A filter that fills with liquid slides down in its spring clip. Design the support that stands under it on the bay's back wall. One design must serve four filters, two of which lean 16.5° and one 9° sideways; 240 a year.

Measure from the wall's face. The wall is 8.9 mm thick, can be reached from behind, and has a hole at each place, 5.5 mm wide in the front 2.9 mm and 4.5 mm in the rest. The filter's lower face passes 5 mm above that hole's axis, measured square to the face. It is flat from about 15 mm off the wall outward. The nearest hose port has its axis at 34 mm; its boss has 8 mm radius at the filter's face and narrows to 5 within 4 mm.

A full filter weighs up to 0.6 kg. Operators push filters straight in and may hold them a little low. Surfaces are wiped with alcohol.

A round peg touches an upright and a leaning filter equally well, so one 10 mm diameter serves all four.

It is 26 mm long. The first 20 mm are at full diameter, which puts at least 5 mm of the peg under the filter's flat face. The last 6 mm taper to 4 mm. That taper lifts a filter that is offered too low, and it keeps the tip clear of the nearest port's narrowing boss.

The load is small: 6 N at 20 mm is 120 N mm, and on a 10 mm section (98 mm³) that makes 1.2 MPa. Acetal carries this easily, doesn't scratch the filter and stands alcohol.

The peg is turned from bar. A blind pilot, 2.7 mm wide and 8 deep, takes a tapping screw from behind the wall, so no screw head shows in the bay.

CAD program (CadQuery, mm):

```python
"""Filter rest. Its taper lifts a filter that is offered too low."""

import cadquery as cq

CLIP_PILOT = (2.7, 8)
REST_D, REST_L, REST_TIP, REST_TAPER = 10, 26, 4, 6  # a peg under each filter bears its weight when it is full


def turned(profile):
    """A piece revolved about Z from its half section: radius and height."""
    return cq.Workplane("XZ").polyline(profile).close().revolve(360, (0, 0, 0), (0, 1, 0))


REST_PROFILE = [(0, 0), (REST_D / 2, 0), (REST_D / 2, REST_L - REST_TAPER), (REST_TIP / 2, REST_L), (0, REST_L)]

rest = turned(REST_PROFILE).faces("<Z").workplane().hole(CLIP_PILOT[0], CLIP_PILOT[1])

result = rest
```
